- Carries a chip tray plate above a foot. Datum: centre of the lower end.
- Foot, Z = 0: 3 mm pins at (±11, 0), 3 mm proud; M4 screws at (0, ±10), entering 9.4 mm.
- Tray plate, Z = 90: M3 screws at (0, ±10), entering 5.5 mm; hole and slot for 3 mm pins at (±11, 0), 4.5 mm deep.
- Two hand screws, at (-18.75, 9.375) and (37.5, -9.375), which also fit the foot's other holes at (±18.75, ±9.375): 10 mm shoulder up to Z = 7.5, then a 20 mm knob up to 11.5. Each lifts 25 mm, then leaves along Y.
- Load: 10 N down, 53 mm off axis in X; sinking there under 0.01 mm.
- Ends parallel within 0.015 mm.
- Carries a label with 20 mm square text on a flat surface.
- Conducts between both sets of screws; no glare; up to 150 g.
- Clean room; 100 a year.

The screw shoulders set the diameter. They come within 16 mm of the axis, so a 30 mm bar clears them by about 1 mm. In aluminium 6061-T6 it weighs about 131 g. It is turned and faced to length, which keeps the ends parallel, then milled, drilled, tapped and reamed. Black anodising leaves the threads and dowel seats bare.

The knobs would hit a full round, so two flats leave a 10 mm web with 3.75 mm of clearance. They run from Z = 6 to 41; a lifted knob tops out at 36.5. One flat also takes the label. The web bends most: 530 x 35 / (69,000 x 2,400) x 53 = 0.006 mm at the load.

The 6 mm collar stays below the knobs and holds the 4.5 mm deep pin hole and slot. The slot forgives pin spacing. M3 above and M4 below prevent upside-down fitting.

The model, in build123d:

```python
"""Column."""

from build123d import *

UPPER_D = 3
UPPER_PITCH = 0.5
JOINT_Y = 10
JOINT_HOLES = [(0, -JOINT_Y), (0, JOINT_Y)]
LOWER_D = 4
LOWER_PITCH = 0.7
PIN_X = 11
PIN_HOLES = [(-PIN_X, 0), (PIN_X, 0)]
PRESS_D, PRESS_DEPTH = 2.98, 7  # pressed into the piece below
SLIP_D, SLOT_W, SLOT_L, SLIP_DEPTH = 3.02, 3.04, 4, 4.5  # a hole and a slot in the piece above
COLUMN_D, COLUMN_H = 30, 90
WEB_T, COLLAR_H, FLAT_H = 10, 6, 35
UPPER_TAP, UPPER_DRILL = 8.5, 10  # depths of the tap, with 3 pitches of lead, and of the core hole
LOWER_TAP, LOWER_DRILL = 13, 15.5  # the same at the foot end
UP = (Align.CENTER, Align.CENTER, Align.MIN)


def hole_and_slot():
    """Room for a pair of dowels in an underside; the slot takes up any error in their spacing."""
    with BuildPart(mode=Mode.PRIVATE) as room:
        with BuildSketch():
            with Locations(PIN_HOLES[0]):
                Circle(SLIP_D / 2)
            with Locations(PIN_HOLES[1]):
                SlotOverall(SLOT_L, SLOT_W)
        extrude(amount=SLIP_DEPTH)
    return room.part


with BuildPart() as column:
    Cylinder(COLUMN_D / 2, COLUMN_H, align=UP)
    # Two opposite flats
    with BuildSketch(Plane.XY.offset(COLLAR_H)):
        with GridLocations(WEB_T + COLUMN_D, 0, 2, 1):
            Rectangle(COLUMN_D, COLUMN_D)
    extrude(amount=FLAT_H, mode=Mode.SUBTRACT)
    # M3 above and M4 below, so it fits one way up only
    with Locations(Plane.XY.offset(COLUMN_H)), Locations(*JOINT_HOLES):
        CounterBoreHole((UPPER_D - UPPER_PITCH) / 2, UPPER_D / 2, UPPER_TAP, UPPER_DRILL)
    with Locations(Rot(180, 0, 0)), Locations(*JOINT_HOLES):
        CounterBoreHole((LOWER_D - LOWER_PITCH) / 2, LOWER_D / 2, LOWER_TAP, LOWER_DRILL)
    with Locations((0, 0, COLUMN_H)), Locations(*PIN_HOLES):
        Hole(PRESS_D / 2, PRESS_DEPTH)
    add(hole_and_slot(), mode=Mode.SUBTRACT)

result = column.part
```
